- Inside a robot's elbow, four leads to the forearm part at plug couplers. This piece carries the couplers and holds the leads on both sides of them.
- Datum: the elbow's two mounting ears, flat faces looking backward, with M4 threads 84 apart on a level line.
- The harness runs forward, midway between the ears. Its underside, tape included, lies 11.5 below the line of the threads.
- Couplers: two of Ø10 × 36 side by side, two of Ø8.5 × 30 on top, centred 55 in front of the ears.
- Leads: a bundle of 12 in foam tape, to be held 42 before and 42 behind the couplers' middle.
- Cable ties 4.8 wide do the holding and must not slide.
- The joint ahead twists the leads ±170°.
- Goes in and out from behind. 150 a year.

Three tie points in a row need a long narrow tongue, while the ears are 84 apart. The shelf is therefore a flat plate with a tongue down the middle, a bridge across and an arm to each ear, where a foot is bent up square. One blank of 3 mm 5052 aluminium gives all that by laser and two bends. This alloy bends without cracking at the 3 mm inside radius.

The ties sit 13, 55 and 97 mm in front of the ears. At each one the tongue has a notch 5.4 wide and 2 deep on both edges, so a 4.8 tie drops in and cannot creep when the leads twist.

Under the leads the tongue is 22 wide between the notches. Under the couplers it is 20.2, just the width of two Ø10 bodies, so the tie runs straight down their sides and pulls them together. The feet have 4.5 holes, and their screws go in from behind.

CAD program (CadQuery, mm):

```python
"""Elbow harness shelf. x points to the left, y up and z forward. The holes lie on the x axis; z = 0 is the back of the feet, so the ears' faces lie at z = 3."""

import cadquery as cq

CLEARANCE = {3: 3.4, 4: 4.5, 5: 5.5, 6: 6.6}
ELBOW_SHELF_PITCH = 84
CLAMP_W = 12
SHELF_T, SHELF_FOOT, SHELF_HOLE, SHELF_BRIDGE, TONGUE = 3, 14, 14.5, (22, 34), 22  # harness shelves: sheet, foot, its hole, the bridge, and the width under a tie
TIE = (4.8, 1.2)
COUPLERS = {"power": (10, 36), "encoder": (8.5, 30)}  # diameter and length
COUPLER_ROW = 2 * (COUPLERS["power"][0] + 0.1)
ELBOW_TIES = [(16, TONGUE), (58, COUPLER_ROW), (100, TONGUE)]


def shelf_outline(pitch, ties, start):
    """Corners of a harness shelf, from start outward: two arms, a bridge, and a tongue that is notched for each tie and ends under the foam tape."""
    inner, outer, notch, (near, far) = (pitch - SHELF_FOOT) / 2, (pitch + SHELF_FOOT) / 2, TIE[0] / 2 + 0.3, SHELF_BRIDGE
    tongue = lambda z, w: [(w / 2 + 2, z - CLAMP_W / 2), (w / 2 + 2, z - notch), (w / 2, z - notch), (w / 2, z + notch), (w / 2 + 2, z + notch), (w / 2 + 2, z + CLAMP_W / 2)]
    half = [*(p for z, w in ties if z < near for p in tongue(z, w)), (inner, near), (inner, start), (outer, start), (outer, far), *(p for z, w in ties if z > far for p in tongue(z, w))]
    return half + [(-x, z) for x, z in half[::-1]]


pitch = ELBOW_SHELF_PITCH
ties = ELBOW_TIES

shelf = (
    cq.Workplane("XZ", origin=(0, -SHELF_HOLE, 0))
    .polyline(shelf_outline(pitch, ties, 2 * SHELF_T))
    .close()
    .extrude(-SHELF_T)
)

for side in (-1, 1):
    x = side * pitch / 2
    foot = (
        cq.Workplane("YZ", origin=(x, 0, 0))
        .polyline([
            (-SHELF_HOLE, 0),
            (SHELF_FOOT / 2, 0),
            (SHELF_FOOT / 2, SHELF_T),
            (SHELF_T - SHELF_HOLE, SHELF_T),
            (SHELF_T - SHELF_HOLE, 3 * SHELF_T),
            (-SHELF_HOLE, 3 * SHELF_T),
        ])
        .close()
        .extrude(SHELF_FOOT / 2, both=True)
    )
    for inset in (SHELF_T, 0):
        corner = cq.selectors.NearestToPointSelector((x, inset - SHELF_HOLE, inset))
        foot = foot.edges("|X").edges(corner).fillet(2 * SHELF_T - inset)
    shelf = shelf.union(foot)

drills = (
    cq.Workplane("XY")
    .pushPoints([(s * pitch / 2, 0) for s in (-1, 1)])
    .circle(CLEARANCE[4] / 2)
    .extrude(SHELF_T)
)

result = shelf.cut(drills)
```
